A robot's wiring harness runs along the centre of its turning joints. Beside each joint it must be held fast, so that the joint flexes only the length meant for it. Design the holder; one pattern should serve all six places in the robot, 2,400 a year.

Take the harness axis, where it leaves the mounting face, as datum. Every place offers two M4 threads, 26 mm to the left of the axis and 19 and 29 mm behind it. The harness stands upright from the face and is 8 to 13 mm thick. A cable tie must grip it 62 mm above the face, close to the axis, and must not creep along. Expect tugs of up to 10 N from any side. The space is inside a closed housing.

One laser-cut blank of 1.9 mm DC01 with a single bend does for all six places, and zinc plating protects it.

The foot is a 14 mm strip with both screw holes in line. It turns up into a mast beside the harness, and a tongue 10 mm wide reaches across to the axis. The upright's face stands 6 mm off the axis, so a 13 mm harness tied against it lies within 0.5 mm of centre and an 8 mm one within 2 mm.

At the tie's height the tongue turns up into an 8 mm neck under a 14 mm head. The tie sits between head and tongue and cannot walk off.

A 10 N tug across the sheet acts about 58 mm above the bend. The mast's section modulus is 14 × 1.9² / 6 = 8.4 mm³, which gives 69 MPa, well inside what mild steel bears. The bend's inner radius is 2 mm, about the sheet's thickness.

The model, in build123d:

```python
"""Cable bracket."""

import math
from dataclasses import dataclass
from build123d import *

LEAD_IN = 0.5
BRACKET = 1.9
CLEARANCE = {3: 3.4, 4: 4.5, 5: 5.5, 6: 6.6, 8: 8.4, 10: 11}  # ISO 273, medium; that of M8 is fine
BRACKET_HEIGHT, BRACKET_ASIDE, BRACKET_STRIP, BRACKET_OFF, BRACKET_FOOT, BRACKET_BEND = 62, 26, 14, 6, 35, 2
BRACKET_SCREWS = [(-BRACKET_ASIDE, 19), (-BRACKET_ASIDE, 29)]
LEFT = (0, 1, 0)


def chamfered(section):
    """The corners (r, z) of a section whose points may carry a chamfer as a third number."""
    points = []
    for k, (r, z, *cut) in enumerate(section):
        for other in (section[k - 1], section[(k + 1) % len(section)]) if cut else ():
            share = cut[0] / math.dist((r, z), other[:2])
            points.append((r + (other[0] - r) * share, z + (other[1] - z) * share))
        if not cut:
            points.append((r, z))
    return points


def turned(section):
    with BuildPart() as piece:
        with BuildSketch(Plane.XZ):
            Polygon(*chamfered(section), align=None)
        revolve(axis=Axis.Z)
    return piece.part


@dataclass
class Holes:
    """Like holes that go from a frame's plane toward its -z. kind: drill, ream, flat (counterbore), spot (face), mill or bore."""
    frame: Location
    points: list
    d: float
    depth: float
    kind: str = "drill"
    through: bool = False
    thread: int = 0
    thread_depth: float = 0
    above: float = 0  # height of metal above the plane that the tool also takes
    fine_pitch: float = 0

    def seats(self, lift=0):
        return [self.frame * Pos(u, v, lift) for u, v in self.points]

    def section(self):
        r, floor = self.d / 2, -self.depth
        tip = 0 if self.through or self.kind not in ("drill", "ream") else r / math.tan(math.radians(59))
        if self.thread and self.through:
            wall = [(self.thread / 2, floor), (self.thread / 2, 0)]
        elif self.thread:
            wall = [(r, floor), (r, -self.thread_depth), (self.thread / 2, -self.thread_depth), (self.thread / 2, 0)]
        elif self.kind == "bore":
            wall = [(r, floor), (r, -LEAD_IN), (r + LEAD_IN, 0)]
        elif self.kind == "ream" and not self.through:
            wall = [(r - 0.1, floor), (r - 0.1, floor + 1), (r, floor + 1), (r, 0)]
        else:
            wall = [(r, floor), (r, self.above)]
        return [(0, floor - tip), *wall, (0, wall[-1][1])]

    def rooms(self):
        tool = turned(self.section())
        return [at * tool for at in self.seats()]


def clear(frame, points, m, wall):
    return Holes(frame, points, CLEARANCE[m], wall, through=True)


def drill(holes):
    for group in holes.values():
        add(group.rooms(), mode=Mode.SUBTRACT)


def lifted(frame, z):
    return frame * Pos(0, 0, z)


HOME = Location()


def bracket_flag(foot):
    """The upright of the cable bracket, from the height `foot`: a mast beside the axis, and on it a tongue with a head for the tie."""
    outer, inner, bar = -BRACKET_ASIDE - BRACKET_STRIP / 2, -BRACKET_ASIDE + BRACKET_STRIP / 2, BRACKET_HEIGHT - 16
    with BuildSketch() as flag:
        head = [(4, BRACKET_HEIGHT + 4), (7, BRACKET_HEIGHT + 4), (7, BRACKET_HEIGHT + 8)]
        Polygon((outer, foot), (inner, foot), (inner, bar), (4, bar), *head, *[(-u, v) for u, v in reversed(head)], (-4, bar + 10), (outer, bar + 10), align=None)
        fillet(flag.vertices().filter_by_position(Axis.Y, bar - 1, 200), 1.2)
    return flag.sketch


knee = BRACKET + BRACKET_BEND
with BuildPart() as piece:
    with BuildSketch(Plane.YZ.offset(-BRACKET_ASIDE)):
        with Locations((BRACKET_OFF + knee, knee)):
            Circle(knee)
            Circle(BRACKET_BEND, mode=Mode.SUBTRACT)
            Rectangle(knee, knee, align=Align.MAX, mode=Mode.INTERSECT)
        with Locations((BRACKET_OFF + knee, 0)):
            Rectangle(BRACKET_FOOT - BRACKET_OFF - knee, BRACKET, align=Align.MIN)
    extrude(amount=BRACKET_STRIP / 2, both=True)
    extrude(Plane.XZ.offset(-BRACKET_OFF) * bracket_flag(knee), BRACKET, dir=LEFT)
    drill({"screws": clear(lifted(HOME, BRACKET), BRACKET_SCREWS, 4, BRACKET)})

result = piece.part
```
